One plate is to carry two boards and a bearing, and cool a motor bridge. Heights run rearward from the tops of four pillars (M4 threads 10 mm deep, 78 mm circle, from 22.5°).

- Sensor board, 1.6 mm thick: front face at 0, fixed on the same circle from 67.5°. Gaps 10 mm wide in it leave the pillars' tops free. Its socket and plug, 9.5 mm wide, stand at 0°, 32.5 to 36.8 mm from the axis, and reach up to 8.9 mm.
- Bearing, 26 × 5 mm: from 4 mm. A 23 mm boss turns in front of it, up to 3.5 mm.
- Drive board behind the plate: four M3 screw places on a 76 mm circle from 45°. A pad, 13 × 26 × 1 mm, centred at (20.5, 10), takes its 4.5 W and should be squeezed to 0.8 mm. Pins and parts lie from 85° to 325°, 15 to 33 mm from the axis, with one more pin at 79° and 18 mm, and need 4 mm of depth.
- Leads pass at 0, 90, 180 and 270°, outside 32 mm radius.

The space is 89 mm in diameter. A hand may push 200 N through the drive board's screw places. 1,200 a year.

Heat and exact heights decide this part. It is milled from 6061-T6 plate, which conducts well and needs no tool of its own at 1,200 a year. The pad costs 0.8 mm / (3 W/mK × 338 mm²) = 0.8 K/W, or under 4 K.

The body is 5.7 mm thick and 88 mm across. Four 3 mm feet stand metal to metal on the pillars and lead the heat away. Shorter bosses, ending at 1.6 mm, hang the sensor board with its face level with the pillars' tops.

On the other side, four posts 0.8 mm high carry the drive board. They set the pad's squeeze, and each takes 50 N of a central push. An arc-shaped pocket 3.2 mm deep gives pins and parts their 4 mm and stops short of the pad, which keeps full thickness under it.

A 26 mm seat holds the bearing, with a 24 mm opening in front that clears the boss by 0.5 mm. Four 14 mm notches pass the leads, and the pillar screws are sunk.

The model, in FreeCAD:

```python
"""Drive plate."""

import math
import FreeCAD as App
import Part
from FreeCAD import Vector

EDGE = 0.3
M4_CLEAR = 4.5
TUBE_END_D = 17  # bore of a 6803 bearing
BEARING = (30, 42, 7)  # thin section 6806-2RZ C3: bore, outside, width
REAR_BEARING_X = 2
REAR_FACE_X = REAR_BEARING_X + BEARING[2]
CARRIER_PCD = 78
CARRIER_CLOCK = 67.5
PILLAR_CLOCK = 22.5
PILLAR = (4, 7, 25, 6, 10)  # thread, across flats, length, stud, depth of the inner thread
STACK_PCD = 76
STACK_CLOCK = 45
BOARD_T = 1.6
NOTCH_W = 14
NOTCH_R = 3.5
DRIVE_NOTCHES = (32,) * 4
PLATE_D = 88
PLATE_T = 5.7
FOOT = (8, 3)  # on the pillars
PLATE_COUNTERBORE = (8, 4.2)
HANGER_D = 7  # bosses that carry the encoder board
POST = (7, 0.8)
PARTS_POCKET = (24, 85, 240, 18, 3.2)  # under the drive board's pins and parts: radius, first angle, sweep, width, depth
PLATE_LIP_D = 24
TUBE_BEARING = (TUBE_END_D, 26, 5)
TUBE_BEARING_X = 38
PLATE_X = REAR_FACE_X + PILLAR[2]
ENCODER_BOARD_X = PLATE_X
HANGER_X = ENCODER_BOARD_X + BOARD_T
PLATE_TOP_X = PLATE_X + FOOT[1] + PLATE_T


def polar(radius, angle):
    return Vector(radius * math.cos(math.radians(angle)), radius * math.sin(math.radians(angle)), 0)


def bolt_circle(pcd, count, clock=0):
    return [polar(pcd / 2, clock + k * 360 / count) for k in range(count)]


PILLARS = bolt_circle(CARRIER_PCD, 4, PILLAR_CLOCK)
HANGERS = bolt_circle(CARRIER_PCD, 4, CARRIER_CLOCK)
POSTS = bolt_circle(STACK_PCD, 4, STACK_CLOCK)
PLATE_TOP_Z = PLATE_TOP_X - PLATE_X
PLATE_SEAT_Z = TUBE_BEARING_X - PLATE_X
HANGER_Z = HANGER_X - PLATE_X


def cylinders(diameter, height, points, z=0):
    return [Part.makeCylinder(diameter / 2, height, at + Vector(0, 0, z)) for at in points]


def notched_disc(diameter, thickness, notches):
    """A disc with four notches for leads."""
    cutters = []
    for k, notch in enumerate(notches):
        cutter = Part.makeBox(diameter, NOTCH_W, thickness, Vector(notch, -NOTCH_W / 2, 0))
        upright = [e for e in cutter.Edges if e.BoundBox.ZLength > thickness / 2]
        cutter = cutter.makeFillet(NOTCH_R, upright)
        cutters.append(cutter.rotated(Vector(0, 0, 0), Vector(0, 0, 1), 90 * k))
    return Part.makeCylinder(diameter / 2, thickness).cut(cutters)


def parts_pocket():
    radius, first, sweep, width, depth = PARTS_POCKET
    last, middle = first + sweep, first + sweep / 2
    inner, outer = radius - width / 2, radius + width / 2
    first_tip = polar(radius, first) + polar(width / 2, first - 90)
    last_tip = polar(radius, last) + polar(width / 2, last + 90)
    arcs = [
        Part.Arc(polar(outer, first), polar(outer, middle), polar(outer, last)),
        Part.Arc(polar(outer, last), last_tip, polar(inner, last)),
        Part.Arc(polar(inner, last), polar(inner, middle), polar(inner, first)),
        Part.Arc(polar(inner, first), first_tip, polar(outer, first)),
    ]
    face = Part.Face(Part.Wire([arc.toShape() for arc in arcs]))
    return face.extrude(Vector(0, 0, depth))


plate = notched_disc(PLATE_D, PLATE_T, DRIVE_NOTCHES).translated(Vector(0, 0, FOOT[1]))
plate = plate.multiFuse(
    cylinders(FOOT[0], FOOT[1], PILLARS)
    + cylinders(HANGER_D, FOOT[1] - HANGER_Z, HANGERS, HANGER_Z)
    + cylinders(POST[0], POST[1], POSTS, PLATE_TOP_Z)
).removeSplitter()

for hole in cylinders(M4_CLEAR, PLATE_TOP_Z, PILLARS):
    plate = plate.cut(hole)
for counterbore in cylinders(*PLATE_COUNTERBORE, PILLARS, PLATE_TOP_Z - PLATE_COUNTERBORE[1]):
    plate = plate.cut(counterbore)

plate = plate.cut(parts_pocket().translated(Vector(0, 0, PLATE_TOP_Z - PARTS_POCKET[4])))

seat_r = TUBE_BEARING[1] / 2
plate = plate.cut(Part.makeCylinder(PLATE_LIP_D / 2, PLATE_TOP_Z))
plate = plate.cut(Part.makeCylinder(seat_r, PLATE_TOP_Z - PLATE_SEAT_Z, Vector(0, 0, PLATE_SEAT_Z)))
plate = plate.cut(Part.makeCone(seat_r, seat_r + EDGE, EDGE, Vector(0, 0, PLATE_TOP_Z - EDGE)))

for hole in cylinders(3, PLATE_TOP_Z + POST[1], POSTS + HANGERS):  # M3
    plate = plate.cut(hole)

result = plate.removeSplitter()
Part.show(result)
```
